- Top skin of a tracked pool cleaner. It carries the lid and the lifting handle. 20,000 a year.
- Datum: robot's centre plane x = 0, front wheel axis y = 0, pool floor z = 0; mm.
- Chassis: six seats at z 192, (±136, 74), (±120, 162), (±119, 262), reached from below. Along each side its rim, about 3.5 high, lies over the track and 0.15 under the shell's edge.
- Tracks run from x ±150 outward; their top falls from z 141 at y 13 to z 79 at y 332.
- Lid: lies on a plane 231 high at y 0 that falls 0.078 per mm. Hinge feet seat at (±25, 67), z 229. Its latch, 66 wide, goes down through that plane behind the filter and catches 1.4 under an edge at y 304.
- Through that plane pass a filter 222 wide, y 158 to 280, and a pump outlet up to 103 wide, at y 100, and from y 74 to 146.
- A stiff handle beam fixes at (±110.5, −6), z 211; a handle liner at (±104, 29) and (±58, 68), z 208.
- Four fingers reach the beam through the nose.
- Loads: 170 N lift at the beam; 140 N upward from each lid stay at (±98, 100).
- Sun, chlorine, salt.

Sun and chlorine on a large visible skin point to ASA, and 20,000 a year pays for a mould. The wall is 2.5 mm. The skin parts along its lower hem, so the visible face comes from one polished cavity. Only the hand slot in the nose, about 33 mm high, needs a slide.

The hem dips between the wheels but stays at least 5 mm over the track, as the chassis rim lies between. Six 8.6 mm bosses come down to the chassis seats and take 4.2 mm screws from below, so none shows. The handle lies ahead of them all, so the lift levers the shell on its rear pair, and the front pair takes up to 170 x 268 / 188 = 242 N, or 121 N a screw.

The lid lies in a sunken deck. One opening in it, 224 mm wide and ending at y 304, passes both pump outlet and filter, and its rear edge holds the latch. Its front edge stays closed at x ±98, where the stays press up. Smaller bosses hold liner, beam and hinge feet. A scoop in the top gives the fingers room behind the bar, and a small flat on the hem takes the gate.

The model, in build123d:

```python
"""Shell."""

import math
from functools import cache
from build123d import *

WALL = 2.5
DRAFT, FINE_DRAFT = 1, 0.6  # degrees: on blocks; on bosses and screw holes
SIDES = (1, -1)
SMALL, MID, BIG = 2.9, 3.5, 4.2  # thread-forming screws, ISO 7049 sizes
PILOT = {SMALL: 2.3, MID: 2.8, BIG: 3.3}
BOSS = {SMALL: 6.4, MID: 7.4, BIG: 8.6}
SKIRT = (110, 0.25, [(0, -67, 70), (158, -62, 35), (177, 80, 70), (164, 357, 40), (0, 364, 70)])
CREASE = (201, 0.25, [(0, -33, 65), (141, -26, 33), (165, 85, 70), (157, 345, 38), (0, 353, 70)])
CROWN = (266, 0.08, [(0, 42, 45), (118, 46, 22), (132, 100, 28), (124, 309, 34), (0, 317, 60)])
ROOF_X = (0, 60, 100, 122, 142, 165)
ROOF = [  # y, then the height at each ROOF_X
    (-25, 228, 227.5, 226.5, 225, 221, 210),
    (5, 235.5, 235, 234, 232.5, 227, 213),
    (45, 244, 243, 241, 237.5, 229, 212),
    (100, 250, 248, 243, 236.5, 225, 205),
    (150, 250.5, 248, 242, 234.5, 220, 197),
    (200, 247.5, 245, 238.5, 230, 214, 190),
    (250, 241, 239, 233, 225, 208, 183),
    (285, 233, 231, 226.5, 219, 202, 176),
    (315, 219, 217.5, 214, 206, 188, 162),
    (350, 190, 189, 186, 178, 160, 134)]
HEM_SIDE = [(390, 161, 0), (238, 168, 9), (150, 119.5, 11), (20, 149, 30), (-42, 164, 10), (-100, 166, 0)]  # the shell's lower edge: y, z, blend
HEM_FRONT = [(97, 141, 9), (160, 180, 0)]  # the same across the nose: x, z, blend
HEM_FACET = (166.9, 150, 121), (0.07, 0.05)  # the bevel at the hem's lowest corner: a point on it, its sweep and its lean
SHELL_X = 168.2  # a small flat for the gate where the hem is widest
SEAM = (231, 0.078)
LID_SWING = 0.8
LID_EDGE = [(49, 45.5, 2), (53, 58.5, 2), (66, 64.5, 2), (108, 101, 8), (170, 127, 0), (170, 370, 0)]
SLOT = [(81, 176, 11), (102, 209, 0)]  # the handle's slot in the nose: x, z, blend
GRIP = [(99.5, 5, 0), (77, 43, 12)]  # and its opening in the top: x, y, blend
SCOOP = [(224, 37, 50), (225.2, 44, 54), (229, 50, 57), (237, 54, 58.5), (256, 57, 59.5)]  # finger scoop: z, half width, y of its back
HATCH = [(28, 73.5, 3), (62, 103, 4), (103, 103, 2), (112, 112, 3), (112, 304, 16)]  # the opening under the lid
HINGE_X = 25
HINGE_Y = 51
HINGE_WIDE = 8
HINGE_FOOT_Z = 229
HINGE_SCREW_Y = 67
SHELL_SCREWS = [(136, 74), (120, 162), (119, 262)]
TOWER_TOP = 192
LINER = [(175, 72, 10), (181, 85.5, 27), (208, 102.6, 46)]  # inside the handle: z, half width, y of its back
LINER_SCREWS = [(104, 29), (58, 68)]
BEAM_Z = 208.2
BEAM_WALL = 3
BEAM_SCREW = (110.5, -6)


def lean(height, degrees=DRAFT):
    return abs(height) * math.tan(math.radians(degrees))


def cone(d, z0, z1, degrees=FINE_DRAFT, at=(0, 0)):
    """A boss or core pin of diameter d at z0, which narrows toward z1; negative degrees widen it."""
    return Solid.make_cone(d / 2, d / 2 - lean(z1 - z0, degrees), abs(z1 - z0), Plane((*at, z0), z_dir=(0, 0, z1 - z0)))


def slab(x0, x1, y0, y1, z0, z1):
    return Solid.make_box(abs(x1 - x0), abs(y1 - y0), abs(z1 - z0), Plane((min(x0, x1), min(y0, y1), min(z0, z1))))


def half_section(*points):
    """A sketch through (radius, z) points, to be revolved about z."""
    return Face(Wire.make_polygon([(r, 0, z) for r, z in points]))


def ruled(*wires):
    return Solid.make_loft(list(wires), ruled=True)


def prism(wire, way):
    return Solid.extrude(Face(wire), way)


def blended(loop, inset=0, place=lambda u, v: (u, v, 0)):
    """A closed outline through (u, v, blend) corners in anticlockwise order, each rounded over its blend."""
    ways = [(Vector(b[:2]) - Vector(a[:2])).normalized() for a, b in zip(loop, loop[1:] + loop[:1])]
    bends = []
    for (u, v, blend), into, out in zip(loop, ways[-1:] + ways, ways):
        mitre = inset / (1 + into.dot(out))
        tip = Vector(u, v) + Vector(0, 0, 1).cross(into + out) * mitre
        blend = blend and max(blend - mitre * into.cross(out).Z, 0.4)
        bends.append([Vector(place(p.X, p.Y)) for p in (tip - into * blend, tip, tip + out * blend)])
    edges = []
    for bend, following in zip(bends, bends[1:] + bends[:1]):
        if bend[0] != bend[2]:
            edges.append(Edge.make_bezier(*bend))
        edges.append(Edge.make_line(bend[2], following[0]))
    return Wire(edges)


def both_halves(corners):
    return [*corners, *[(-u, v, blend) for u, v, blend in reversed(corners) if u]]


def ring(z, fall, corners, inset=0, drop=0):
    """A symmetric outline in plan, on a plane that is z high at y = 0 and falls toward the tail."""
    return blended(both_halves(corners), inset, lambda x, y: (x, y, z - drop - fall * y))


def block(x0, x1, y0, y1, z0, z1, blend=0, degrees=DRAFT):
    """A block with blended corners, of that size at z0, which narrows toward z1; negative degrees widen it."""
    (x0, x1), (y0, y1) = sorted((x0, x1)), sorted((y0, y1))
    loop = [(x1, y0, blend), (x1, y1, blend), (x0, y1, blend), (x0, y0, blend)]
    return ruled(*[blended(loop, lean(z - z0, degrees), lambda x, y: (x, y, z)) for z in (z0, z1)])


def pair(shape):
    return [shape, shape.mirror(Plane.YZ)]


def paired(points):
    return [(side * x, y) for x, y in points for side in SIDES]


def pilot(screw, z0, z1, at=(0, 0)):
    """The cored hole for a thread-forming screw, from its mouth at z0, with a lead-in."""
    r, way = PILOT[screw] / 2, math.copysign(1, z1 - z0)
    steps = [(0, z0), (r + 0.5, z0), (r + 0.06, z0 + way * 0.5), (r + 0.06 - lean(z1 - z0, FINE_DRAFT), z1), (0, z1)]
    return Pos(*at) * Solid.revolve(half_section(*steps), 360, Axis.Z)


def boss(screw, tip, root, at=(0, 0)):
    return cone(BOSS[screw], tip, root, -FINE_DRAFT, at)


@cache
def flanks(depth):
    return ruled(*[ring(*level, depth, depth / 2) for level in (SKIRT, CREASE, CROWN)])


@cache
def sky():
    """All that lies above the roof."""
    across = [-x for x in ROOF_X[:0:-1]] + list(ROOF_X)
    rows = [Edge.make_spline([Vector(x, y, z) for x, z in zip(across, heights[:0:-1] + heights)], parameters=across) for y, *heights in ROOF]
    roof = Face.make_surface_from_array_of_points([[row.position_at(k / 24) for k in range(25)] for row in rows], tol=0.05, max_deg=3)
    return Solid.extrude(roof, (0, 0, 120))


@cache
def skin(depth):
    return flanks(depth) - Pos(0, 0, -1.12 * depth) * sky()


@cache
def under_hem(drop):
    """All that lies under the shell's lower edge, lowered by drop."""
    return under_edge(drop, HEM_FRONT, 0)


def under_edge(drop, front, degrees):
    side = [(HEM_SIDE[-1][0], -20, 0), (HEM_SIDE[0][0], -20, 0), *HEM_SIDE]
    across = (-200, -130, 130, 200) if degrees else (-200, 200)
    below = ruled(*[blended(side, 0, lambda y, z: (x, y, z - drop + math.tan(math.radians(degrees)) * (abs(x) - 160))) for x in across])
    return below - ruled(*[blended(both_halves(front), 0, lambda x, z: (x, y, z - drop - math.tan(math.radians(degrees)) * (y + 60))) for y in (-110, -10)])


@cache
def well(depth):
    """The room for the lid, down to the deck on which it lies."""
    edge = [(x, y - LID_SWING, blend) for x, y, blend in LID_EDGE]
    return ruled(ring(*SEAM, edge, 0.3 - depth, depth), ring(*SEAM, edge, -1.1 - depth, -70))


@cache
def scoop(depth):
    return Solid.make_loft([ring(z - depth * (1 - k / 4) ** 2, 0, [(x, 25, 0), (x, y, 5)], -depth * (k / 4) ** 0.5) for k, (z, x, y) in enumerate(SCOOP)])


def grip(depth):
    """The handle's opening in the top."""
    return ruled(ring(205, 0, GRIP, 1.6 - depth), ring(260, 0, GRIP, -1.2 - depth))


def grip_skirt(rise):
    """How far the wall of that opening reaches down."""
    return prism(ring(229.5 + rise, -0.06, [(120, -10, 0), (120, 60, 0)]), (0, 0, 40)) + scoop(9.5 - rise)


def slot_end(z):
    return -31 + 0.3 * (z - SLOT[0][1])


def slot():
    """The handle's opening in the nose."""
    return ruled(*[blended(both_halves(SLOT), inset, lambda x, z: (x, slot_end(z) + y, z)) for y, inset in ((-90, -8), (0.5, 1))])


flange = ruled(*[blended(both_halves([SLOT[0], (SLOT[1][0] + 5, SLOT[1][1] + 8, 0)]), inset, lambda x, z: (x, slot_end(z) + y, z)) for y, inset in ((-30, -4.5), (0, -1.5))])
bosses = [(BIG, TOWER_TOP, at) for at in paired(SHELL_SCREWS)] + [(MID, LINER[-1][0], at) for at in paired(LINER_SCREWS)] + [(SMALL, BEAM_Z + BEAM_WALL, at) for at in paired([BEAM_SCREW])]
hinges = paired([(HINGE_X, HINGE_SCREW_Y)])
inside = skin(WALL / 2) - well(WALL / 2)
facet = Plane(HEM_FACET[0], x_dir=(-HEM_FACET[1][0], 1, 0), z_dir=(1, *HEM_FACET[1])) * slab(-50, 60, -10, 30, 0, 10)
with BuildPart() as shell:
    add(skin(0) - under_hem(0) - [well(0), scoop(0)])
    add(skin(WALL) - [well(WALL), scoop(WALL)], mode=Mode.SUBTRACT)
    add([flange & inside, (grip(WALL) & grip_skirt(0) & inside) - scoop(WALL / 2)])
    add([boss(screw, z, 250, at) & inside for screw, z, at in bosses])
    add(block(-64, 64, SCOOP[-2][2] - 0.6, SCOOP[-2][2] + 1.8, SCOOP[0][0] + 2, 250) & skin(WALL + 0.35))  # the scoop's back, close under the lid
    add([boss(SMALL, HINGE_FOOT_Z, HINGE_FOOT_Z - 4, at) + cone(BOSS[SMALL], HINGE_FOOT_Z - 4, HINGE_FOOT_Z - 10, at=at) for at in hinges])
    add([slot(), grip(0), *pair(slab(SHELL_X, 200, 0, 300, 100, 200))], mode=Mode.SUBTRACT)
    add(pair(facet), mode=Mode.SUBTRACT)
    add(prism(ring(SEAM[0] - 6, SEAM[1], HATCH), (0, 0, 8)), mode=Mode.SUBTRACT)
    add([block(x - HINGE_WIDE / 2 - 0.1, x + HINGE_WIDE / 2 + 0.1, HINGE_Y + 3, y - 3.4, HINGE_FOOT_Z, 250, 0, -DRAFT) for x, y in hinges], mode=Mode.SUBTRACT)
    add([pilot(screw, z, (boss(screw, z, 250, at) & inside).bounding_box().max.Z - 5, at) for screw, z, at in bosses], mode=Mode.SUBTRACT)
    add([pilot(SMALL, HINGE_FOOT_Z, HINGE_FOOT_Z - 8.5, at) for at in hinges], mode=Mode.SUBTRACT)

result = shell.part
```
